Design the link between a vertical ball screw and the carriage that it lifts.

Datum: the screw's axis, at the carriage's mid-height.

- The nut has a 28 mm body that reaches 32 mm below its flange. The flange is 48 mm across, cut to 40 mm over its flats, with four M5 holes on a 38 mm circle at 45 degrees. It rests at +20 mm.
- The carriage plate's flat face is 20 mm to the right of the axis. It has four M5 clearance holes: 19 mm in front of and behind the axis, at heights of -2 and -14 mm. Screws stand 9.5 mm out of it.
- A fixed beam's face lies 30 mm behind the axis.
- The carriage plate's flat face also carries a profile, 20 mm thick and 80 mm high about mid-height, that ends 27 mm in front of the axis.
- The screw can push up or down with 680 N.
- Dusty surroundings; ten a year.

The push acts 20 mm from the carriage plate, so the housing has to turn a force along the screw into a pull on four screws. A solid milled block of 6061, 43 x 48 x 40 mm, does this without flexing much.

The 28 mm bore runs right through and guides the nut's body. Four M5 threads, 12 deep in the top face, hold the flange. The side toward the carriage is level with the flange's flat, so both touch the plate's plane.

The carriage's threads enter that side 11 deep. They sit low enough to miss the flange's threads, and at 19 from the axis they pass outside the bore.

At 680 N the moment is 13.6 N m. Tipping about the lower edge, it pulls each upper screw with about 340 N. The block's back stays 6 mm off the beam, and its front 3 mm off the profile's end.

CAD program (CadQuery, mm):

```python
"""Z nut housing."""

import cadquery as cq

PITCH = {3: 0.5, 4: 0.7, 5: 0.8, 6: 1.0, 8: 1.25, 12: 1.0, 14: 2.0, 16: 1.5, 22: 1.5}
TAP_DRILL = {3: 2.5, 4: 3.3, 5: 4.2, 6: 5.0, 8: 6.8}
LEAD_IN = 0.5

Z_NUT = (28, 42, 48, 40, 10)  # SFU1605: body, length, flange, across its flats, thickness
Z_NUT_SCREWS = (26.9, 26.9)  # on its 38 mm circle
Z_HOUSING, Z_HOUSING_SCREWS = (23, 24, 40), (38, 12)

front = Z_NUT[3] / 2
top = cq.Workplane("XY", origin=(0, 0, Z_HOUSING[2] / 2))
side = cq.Workplane("YZ", origin=(front, 0, -8))  # (y, z) from the screw's axis and the carriage's mid-height

body = (
    cq.Workplane("XY", origin=((front - Z_HOUSING[0]) / 2, 0, 0))
    .box(front + Z_HOUSING[0], 2 * Z_HOUSING[1], Z_HOUSING[2])
    .edges("|Z and <X")
    .fillet(5)
    .edges("|Z and >X")
    .fillet(1)
)

result = (
    body
    # nut bore, with a lead-in
    .copyWorkplane(top)
    .cskHole(Z_NUT[0], Z_NUT[0] + 2 * LEAD_IN, 90)
    # blind taps for the nut's flange
    .copyWorkplane(top)
    .rarray(*Z_NUT_SCREWS, 2, 2)
    .cboreHole(TAP_DRILL[5], 5, 12, 12 + 2 * PITCH[5])
    # blind taps for the carriage
    .copyWorkplane(side)
    .rarray(*Z_HOUSING_SCREWS, 2, 2)
    .cboreHole(TAP_DRILL[5], 5, 11, 11 + 2 * PITCH[5])
)
```
